A plane's sliding iron bed is moved by a captive screw, and this piece links the two: it is fixed to the bed's flat rear face and must drop from above over the screw's neck, which is 6 mm in diameter and 3 mm long between 11 mm collars. Taking the screw's axis as datum, a No. 10-32 tapped hole in the rear face lies 12 mm above it, a floor 7.4 mm below, and a turning hub 20.2 mm above. It only drags a bed of less than 1 kg over oiled iron, a few newtons, in dry workshops, and 3,000 are needed a year.

With so little force, a flat plate does the job, and it needs no bend. It is laser cut from 2.5 mm S355 steel, tumbled and blackened. In the 3 mm neck that thickness leaves 0.5 mm of end play, which only shows as just over half an idle turn when the screw, a 1/4-28 with 0.907 mm pitch, is reversed.

The plate is 15 mm wide and 22 mm long, from 4 mm below the screw's axis to 18 mm above it, so it clears both floor and hub. A slot 6.7 mm wide opens downwards and lets the plate drop over the 6 mm neck; the legs beside it are just over 4 mm wide and overlap the collars. The 5 mm hole above takes the fixing screw.

The part in OpenSCAD (millimetres):

```openscad
// Frog clip, lying flat: the captive screw's axis passes through the origin, and +X points up on the plane.
//
// CLIP_SCREW_Z, ADJUSTER_Z and CLIP_ENDS are heights above the plane's sole; the screw's axis lies at ADJUSTER_Z.

$fn = 96;

CLIP_SCREW_Z = 24;
ADJUSTER_Z = 12;
CLIP_T = 2.5;
CLIP_W = 15;
CLIP_ENDS = [8, 30];
ADJUSTER_NECK = 6;

module neck_slot() {
    hull()
        for (x = [-10, 0])
            translate([x, 0])
                circle(d = ADJUSTER_NECK + 0.7);
}

module screw_hole() {
    translate([CLIP_SCREW_Z - ADJUSTER_Z, 0])
        circle(r = 2.5);
}

module clip() {
    linear_extrude(CLIP_T)
        difference() {
            translate([(CLIP_ENDS[0] + CLIP_ENDS[1]) / 2 - ADJUSTER_Z, 0])
                offset(r = 2)
                    offset(delta = -2)
                        square([CLIP_ENDS[1] - CLIP_ENDS[0], CLIP_W], center = true);
            neck_slot();
            screw_hole();
        }
}

clip();
```
